A pool robot's track needs a pulley that presses on its outside and so keeps it wrapped round the drive pulley. The pulley turns on a fixed plastic post. Measured from the post's shoulder, the post is 30.4 mm across at 0 and 29.8 mm at 29 mm; the side panel's thrust ring stands at 27 mm. Both end faces bear at 15.8 to 16.8 mm radius.

The track is 22 mm wide, centred 13.4 mm from the shoulder, and the tips of its lugs must run 26 mm from the post's axis. It bends about 59° round the pulley. That loads the pulley with about 45 N in normal running and up to 180 N when a drive stalls. Speed is 64 rpm, always under water, with sand about and no grease. We need 60,000 a year.

It runs wet and ungreased on plastic, so I choose acetal, which slides well and doesn't swell much. The bore widens from its middle toward both ends, so it bears on the tapered post along 12 mm at most. At 180 N the bearing pressure is then about 180 / (30 × 12) = 0.5 MPa, and more at the bore's middle until it wears in. That is still little for acetal, so no ball bearing is needed.

The bore has 0.25 to 0.5 mm of clearance all round, enough for fine grit to wash through. The pulley is 26 mm wide, 2 mm more than the track on each side, and has 1 mm of end play between shoulder and panel.

A solid ring would be over 10 mm thick and would sink in the mould. Instead a hub and a rim of about 2.6 mm are joined by a 2.4 mm web. The mould parts in the middle of the web, so bore and rim taper slightly toward both ends and the pulley can go on either way round.

CAD program (build123d, mm):

```python
"""Tension pulley. Z is its axis; z = 0 is the middle of its width, 13.4 mm from the post's shoulder."""

from build123d import *

TRACK_W = 22
IDLER_R = 26
IDLER_POST_D = 30


def profile(*points, plane=Plane.XZ):
    """A section through points (r, z). A pair of points is an arc through the first to the second."""
    edges, here = [], points[0]
    for step in (*points[1:], points[0]):
        if isinstance(step[0], tuple):
            edges.append(Edge.make_three_point_arc(here, *step))
            here = step[1]
        elif step != here:
            edges.append(Edge.make_line(here, step))
            here = step
    return plane * Face(Wire(edges))


half, bore = TRACK_W / 2 + 2, IDLER_POST_D / 2 + 0.3
side = [(bore, 0), (bore + 0.12, half - 0.6), (bore + 0.7, half), (bore + 2.5, half), (bore + 2.7, 1.2), (IDLER_R - 2.6, 1.2),
        (IDLER_R - 2.4, half), (IDLER_R - 0.8, half), (IDLER_R - 0.13, half - 0.8), (IDLER_R, 0)]
with BuildPart() as part:
    revolve(profile(*side, *((r, -z) for r, z in side[-2:0:-1])), Axis.Z)

result = part.part
```
